The engine cover's rear wall needs a grille. It is for looks only, as no air passes here, but it has one real job: a roll rail is fixed along it.

The datum is the foot of that wall, at deck level on the centre plane. The wall is flat and 23.8 high. It is 41 to each side at the foot and about 39 at the top, with upper corners rounded 6.

The rail has a web 66 long and 1.2 high, centred 12 above the deck. Its front edge ends 1.8 from the wall. It needs a firm stop there and a thin gap for cement. The rail's round bar, which takes the load, runs along the web with its axis 3.4 from the wall. In a roll-over the rail can pass 22 N downward into the joint.

Quantity: 50,000 a year.

Since no air passes, the grille can be a closed plate with its bars in relief. That gives a full face to cement to the wall. I mould it in ABS, parted at the cemented face, 69 × 20 mm and 1.1 mm thick. It starts 2 mm above the deck and stays inside the wall's round corners.

Five slats stand 0.6 mm off the plate, 3.2 mm apart. The middle one is at 12 mm, exactly behind the rail's web. Four uprights stand 0.7 mm off the plate, to 1.8 mm from the wall. The web stops against them, which leaves 0.1 mm over the slat for cement.

The slat's face is 0.98 mm high and the uprights take 3 mm of the web's length, so the seam is 63 × 0.98 = 62 mm², and 22 N shears it with only 0.36 MPa. The bar's axis is 1.7 mm from the slat's face, so the load also bends the seam: 22 × 1.7 = 37 N mm, and 6 × 37 / (63 × 0.98²) = 3.7 MPa at its edges. That governs. A structural acrylic cement holds about 7 MPa on ABS, but in lap shear, while this load pulls the seam's upper edge open. I expect the seam to hold if it is filled along its whole length and the load spreads along it. A knock at one spot loads it harder there, so before I release the cement I will press down on the bar of the first cemented rails with 22 N at mid-length. A thicker bar closes the top edge. All bars taper 10 to 15°, so they leave the mould cleanly.

CAD program (CadQuery, mm):

```python
"""Grille. z points to the rear from the cover's back wall."""

import cadquery as cq

DRAFT = 1.0
DECK = 65
RAIL_Z = 77
GRILLE_FACE, SLAT_PITCH = 1.8, 3.2


def level(z):
    """Sketch plane with x and y; heights go along z, to the rear."""
    return cq.Workplane("XY", origin=(0, 0, z))


plate = cq.Sketch().push([(0, 12)]).rect(69, 20).reset().vertices().fillet(2)
rail = cq.Sketch().push([(0, 20.5)]).rect(68, 2.2).reset().vertices().fillet(1)

slats = (
    level(1.1)
    .pushPoints([(0, RAIL_Z - DECK + k * SLAT_PITCH) for k in range(-2, 3)])
    .rect(66.6, 1.3)
    .extrude(0.6, taper=15)
)
bars = (
    level(1.1)
    .pushPoints([(x, 11.4) for x in (-33.2, -9, 9, 33.2)])
    .rect(1.4, 17.2)
    .extrude(GRILLE_FACE - 1.1, taper=10)
)

grille = (
    level(0)
    .placeSketch(plate)
    .extrude(1.1, taper=DRAFT)
    .union(level(1.1).placeSketch(rail).extrude(1, taper=15))
    .union(slats)
    .union(bars)
)

result = grille
```
